This part forms the front and roof of a cabinet that houses a grain feeder above a mould line, where dust and iron splashes fall. The datum is the lower corner where the cabinet's back plate meets its left end wall; the end walls are 1,004 mm apart. An outer casing with a door is fixed 40 mm in front of this part's face, with its own face at 460 mm depth. Behind that door, hands need an opening about 380 x 200 mm, centred 725 mm along and 222 mm up. The feeder is lowered in from above, centred 160 mm deep and 800 mm along; its hopper has a 294 mm square rim, 945.5 mm up, and its motor reaches 143 mm from that centre. A hood stands on the roof over the first 574 mm and takes cables from below. A lid hinged on the roof, 366 mm along and 316 mm deep, covers the hopper between fillings. Build rate: 20 a year.

Dirt falls from above, so I want no seam along the front upper edge. Front and roof are one sheet of 2 mm DC01 with a single bend, 420 mm deep, 948 mm high and 1,004 mm long. The flat back and end walls are welded to it, and the finished box is what makes it stiff. It is powder-coated.

The height puts the roof's underside just above the hopper's rim, so a filled sack can be emptied straight in. The roof opening is 300 mm square. That leaves 3 mm round the rim and lets the motor pass when the whole feeder is lowered in.

A second roof opening, 220 x 350 mm with rounded corners, lies wholly under the hood, where cables go up and no dirt comes down. The front has a 384 x 200 mm opening behind the casing's door. All three are laser-cut in the flat sheet, before bending.

The model, in build123d:

```python
"""Core shell."""

from build123d import *

UP = (0, 0, 1)
DOWN = (0, 0, -1)
FAR = (-1, 0, 0)
REAR = (0, 1, 0)
CUT = Mode.SUBTRACT
SKIN, BEND_R = 2, 2.5  # covers and cabinets
CONSOLE_X = 940
CORE_D = 420
CORE_Y, CORE_L, CORE_H = 2400, 1004, 948
FEED_X = 1100
HOPPER_Y = 3200
HOPPER = (56, 290, 500)
DOOR_LAP = 38
HINGE_D = 10
DOORS = {"Front door": (500, 526), "Upper door": (500, 226), "Bay door": (460, 276), "Control door": (462, 738),
         "Tall door": (578, 1240), "Hood flap": (366, 510), "Hopper lid": (366, 316)}
HINGE_AT = {"Upper door": (2650, 721), "Front door": (2650, 339), "Bay door": (3360, 222), "Control door": (3908, 451)}  # y, height


def outline(*points):
    """A closed outline through corners (x, y), or (x, y, radius) where they are rounded."""
    with BuildSketch() as sketch:
        with BuildLine():
            Polyline(*[p[:2] for p in points], close=True)
        make_face()
        for x, y, radius in (p for p in points if len(p) == 3 and p[2]):
            fillet(sketch.vertices().sort_by_distance((x, y, 0))[0], radius)
    return sketch.sketch


def rectangle(x0, x1, y0, y1, r=0):
    return outline((x0, y0, r), (x1, y0, r), (x1, y1, r), (x0, y1, r))


def centred(w, h, r=0):
    return rectangle(-w / 2, w / 2, -h / 2, h / 2, r)


def folded(points, t=SKIN, r=BEND_R):
    """The section of a bent sheet: one face runs through the points, the metal lies to its left."""
    points = [Vector(p) for p in points]
    left = [Vector(a.Y - b.Y, b.X - a.X).normalized() for a, b in zip(points, points[1:])]
    face, back = [], []
    for p, m, n in zip(points, left[:1] + left, left + left[-1:]):
        turn, q = m.cross(n).Z, p + (m + n) * (t / (1 + m.dot(n)))
        radii = (0, 0) if abs(turn) < 1e-9 else (r + t, r) if turn > 0 else (r, r + t)
        face.append((p.X, p.Y, radii[0]))
        back.append((q.X, q.Y, radii[1]))
    return outline(*face, *reversed(back))


def block(x0, x1, y0, y1, z0, z1, mode=Mode.ADD, r=0):
    extrude(Plane.XY.offset(z0) * rectangle(x0, x1, y0, y1, r), z1 - z0, UP, mode=mode)


def door_opening(name, y0):
    """The opening behind a door of the console, in a wall that starts at y0."""
    (wide, high), (y, z) = DOORS[name], HINGE_AT[name]
    return Pos(y - y0 - HINGE_D / 2 - wide / 2, z) * centred(wide - 2 * DOOR_LAP, high - 2 * DOOR_LAP, 10)


mouth = HOPPER[1] + 10
with BuildPart() as shell:
    extrude(Plane.XZ * folded([(CORE_D, 0), (CORE_D, CORE_H), (0, CORE_H)]), CORE_L, REAR)
    extrude(Plane.YZ.offset(CORE_D) * door_opening("Bay door", CORE_Y), SKIN, FAR, mode=CUT)
    extrude(Pos(FEED_X - CONSOLE_X, HOPPER_Y - CORE_Y, CORE_H) * centred(mouth, mouth, 3), SKIN, DOWN, mode=CUT)
    block(80, 300, 100, 450, CORE_H - SKIN, CORE_H, CUT, 20)  # cable way into the hood

result = shell.part
```
